- Input gear of a robot's elbow reducer, carried on the motor's shaft.
- Datum: the reducer's mounting face, positive toward its output.
- Drives crank gears of 42 teeth, module 1, 20°, profile shift −0.3, on 28 mm centres; the step must be 3:1. They need teeth from 12 to 22 mm.
- Motor flange at −42 mm. Shaft 19 mm by 35 mm, shoulder 3 mm ahead of the flange, 6 mm key, M5 thread in its end.
- A 40 mm lip seal runs on this part between −30 and −23 mm. Grease ahead of it must not reach the motor.
- Peak torque 6.3 N m; up to 3,750 rpm, reversing all day.
- 300 a year.

The 3:1 step needs 14 teeth. Unshifted, so few would be undercut, so the profile shift is +0.3, which also keeps the 28 mm centres.

The 16.6 mm gear is smaller than the motor's shaft, so it cannot sit on it. It stands ahead of the shaft's end, on a neck 11 mm thick and 12 mm long where the hob runs out. The hub behind is coned at 45° for the same reason. Use a 40 mm hob, which clears the cone by 1 mm; the common 50 mm one would cut 0.4 mm into it. Peak torque gives the neck only 26 MPa, even with the 5.5 mm screw hole through it.

An M5 screw through that hole draws the hub against the shaft's shoulder. The bore is otherwise closed, so a sealing ring under the screw's head shuts the grease out. Near its end the bore widens to 25.5 mm, where keyway tool and grinding wheel run out.

16MnCr5 is turned, keyed, hobbed and case-hardened. Then the bore and the 40 mm seal track are ground.

The part in FreeCAD (millimetres):

```python
"""Small pinion."""

import math
import FreeCAD as App
import Part
from FreeCAD import Vector

# The motor
PILOT_H = 3
SHAFT = 19
SHAFT_L = 35
KEY = 6  # the width of its parallel key
TAP = 5  # the thread in the shaft's end

# The reducer
PILOT_L = 22
MOTOR_AT = 42  # from the seat back to the motor's flange
TRACK = 40  # the seal's shaft diameter
MODULE = 1
HUB, HUB_END, TEETH_FROM, FRONT = 32, 0, 12, 22  # its hub's diameter and end, and where its teeth begin and end

KEY_HIGH = {3: 1.4, 5: 2.3, 6: 2.8}  # DIN 6885: the depth of the keyway in a hub, by its width
PINION_TEETH = 14
PINION_SHIFT = 0.3
CLEAR = {3: 3.4, 4: 4.5, 5: 5.5, 6: 6.6, 8: 9, 10: 11, 12: 13.5, 16: 18}


def block(x0, y0, z0, x1, y1, z1):
    return Part.makeBox(x1 - x0, y1 - y0, z1 - z0, Vector(x0, y0, z0))


def turned(profile):
    """A solid of revolution about Z, from (diameter, z) points, closed along the axis."""
    points = [Vector(d / 2, 0, z) for d, z in profile]
    points += [Vector(0, 0, profile[-1][1]), Vector(0, 0, profile[0][1]), points[0]]
    return Part.Face(Part.makePolygon(points)).revolve(Vector(0, 0, 0), Vector(0, 0, 1), 360)


def keyway(start, end):
    return block(0, -KEY / 2, start, SHAFT / 2 + KEY_HIGH[KEY], KEY / 2, end)


def gear(module, teeth, z, backlash=0.0, shift=0.0):
    """An involute outline, 20 degrees, with a tooth on +x."""
    pitch, angle = module * teeth / 2, math.radians(20)
    base, root, tip = pitch * math.cos(angle), pitch + (shift - 1.25) * module, pitch + (shift + 1) * module

    def involute(r):
        a = math.acos(min(base / r, 1))
        return math.tan(a) - a

    def half(r):
        return ((math.pi / 2 + 2 * shift * math.tan(angle)) * module - backlash) / (2 * pitch) + involute(pitch) - involute(r)

    def polar(r, a):
        return Vector(r * math.cos(a), r * math.sin(a), z)

    radii, edges = (root, pitch + (shift - 0.25) * module, tip), []
    step = 2 * math.pi / teeth
    for k in range(teeth):
        a = k * step
        edges += [
            Part.Arc(*[polar(r, a - half(r)) for r in radii]).toShape(),
            Part.Arc(polar(tip, a - half(tip)), polar(tip, a), polar(tip, a + half(tip))).toShape(),
            Part.Arc(*[polar(r, a + half(r)) for r in radii[::-1]]).toShape(),
            Part.Arc(polar(root, a + half(root)), polar(root, a + step / 2), polar(root, a + step - half(root))).toShape(),
        ]
    return Part.Face(Part.Wire(edges))


BACKLASH = 0.1


def pinion_round():
    """In the reducer's frame: a neck for the hob ahead of the motor's shaft, the hub over it, and the track that the lip seal runs on.
    The hub's end is coned at 45 degrees, clear of a 40 mm hob. The bore is blind, with a relief in which keyway and grinding wheel run out."""
    tip, neck = MODULE * (PINION_TEETH + 2 + 2 * PINION_SHIFT), MODULE * (PINION_TEETH - 2) - 1
    back, floor, track_to = PILOT_H - MOTOR_AT, SHAFT_L - MOTOR_AT + 1, -PILOT_L
    relief, bore_to, relief_to = SHAFT + 2 * KEY_HIGH[KEY] + 0.9, back + int(1.5 * SHAFT), floor - 2
    outside = [(neck, TEETH_FROM), (neck, HUB_END), (tip, HUB_END), (HUB, HUB_END - (HUB - tip) / 2),
               (HUB, track_to + 4), (TRACK - 3, track_to + 4), (TRACK, track_to), (TRACK, back)]
    bore = [(CLEAR[TAP], FRONT), (CLEAR[TAP], floor), (SHAFT + 1, floor), (SHAFT + 1, relief_to), (relief, relief_to),
            (relief, bore_to), (SHAFT, bore_to), (SHAFT, back + 0.5), (SHAFT + 1, back)]
    return outside, bore


outside, bore = pinion_round()
teeth = gear(MODULE, PINION_TEETH, TEETH_FROM, BACKLASH, PINION_SHIFT).extrude(Vector(0, 0, FRONT - TEETH_FROM))

pinion = turned(outside).fuse(teeth)
pinion = pinion.cut(turned(bore))
pinion = pinion.cut(keyway(-MOTOR_AT, bore[-3][1]))

result = pinion
Part.show(result)
```
